Round a small solenoid coil, the magnetic flux needs a path from the fixed core at the back to the armature at the front. From the coil's middle on its axis, the bobbin is 17.3 mm long with cheeks 12.9 mm square, a 5.8 mm core tail passes the back and a 5.8 mm brass guide tube with a 0.35 mm wall the front, where a magnetic washer bears at +10.15 mm; vent air returns from behind the core and must get past the back just below the tail and past the front just below the tube, where it turns down past the 8.6 mm washer, and a circuit board that gives off about 0.5 W lies 8.7 mm up and needs cooling, its solder posts and blade tangs reaching below it at ±4.4 and ±4 mm from the centre line. The part is moulded into a jacket 15 mm wide that needs about 1 mm of cover, works at -5 to 50 °C, and is made 100,000 times a year.

A flux path round three sides of a coil is a bent strip. It is stamped from 1.5 mm DC01, a soft steel that magnetises easily, and zinc plated.

The legs stand 17.3 mm apart and hold the bobbin between them. They are 11.6 mm wide, which leaves the jacket its cover. Their 5.9 mm eyes fit the core's tail and the guide tube with 0.05 mm a side, so the flux crosses little air at the back. At the front it must also cross the tube's 0.35 mm brass wall, which is like air to it, so the gap from the leg to the tube's bore is 0.4 mm a side. The front leg's outer face lies at 10.15 mm and meets the washer.

A slot 1.6 mm wide runs from each eye to the leg's lower edge; it lets the vent air past the core's tail in the back leg, and past the tube and the washer's lower edge in the front leg.

The web is only 6 mm wide. The blade tangs, 0.6 mm thick at ±4 mm, then pass it with 0.7 mm to spare, and the posts with 1.1 mm. Its flat top at 8.7 mm carries the board and leads its heat into the steel. The inner bends have a 0.75 mm radius.

The part in build123d (millimetres):

```python
"""Yoke."""

from build123d import *

DUCT_D = 1.6
EYE_D = 5.9
BOBBIN_L = 17.3
YOKE_T = 1.5
YOKE_R = 0.75
YOKE_W = 6
YOKE_Z = 7.2
POLE_W = 11.6
POLE_TOP = 4.5
CUT = Mode.SUBTRACT


def rounded(corners):
    """An outline from corners given as x, y and radius."""
    with BuildSketch() as outline:
        Polygon(*[corner[:2] for corner in corners], align=None)
        for x, y, radius in corners:
            if radius:
                fillet(outline.vertices().sort_by_distance((x, y))[0], radius)
    return outline.sketch


def pole_outline():
    """One side of a yoke's leg, from its tip to the web, about the eye."""
    return [(POLE_W / 2, -POLE_W / 2, 2), (POLE_W / 2, POLE_TOP, 1.5), (YOKE_W / 2, POLE_TOP, YOKE_R)]


side = pole_outline() + [(YOKE_W / 2, YOKE_Z + YOKE_T, 0)]
with BuildPart() as p:
    with BuildSketch(Plane.YZ):
        add(rounded(side + [(-y, z, radius) for y, z, radius in reversed(side)]))
        Circle(EYE_D / 2, mode=CUT)
        Rectangle(DUCT_D, POLE_W, align=(Align.CENTER, Align.MAX), mode=CUT)
    extrude(amount=BOBBIN_L, both=True)
    with BuildSketch(Plane.XZ):
        RectangleRounded(BOBBIN_L + 2 * YOKE_T, 2 * (YOKE_Z + YOKE_T), YOKE_R + YOKE_T)
        RectangleRounded(BOBBIN_L, 2 * YOKE_Z, YOKE_R, mode=CUT)
    extrude(amount=POLE_W, both=True, mode=Mode.INTERSECT)

result = p.part
```
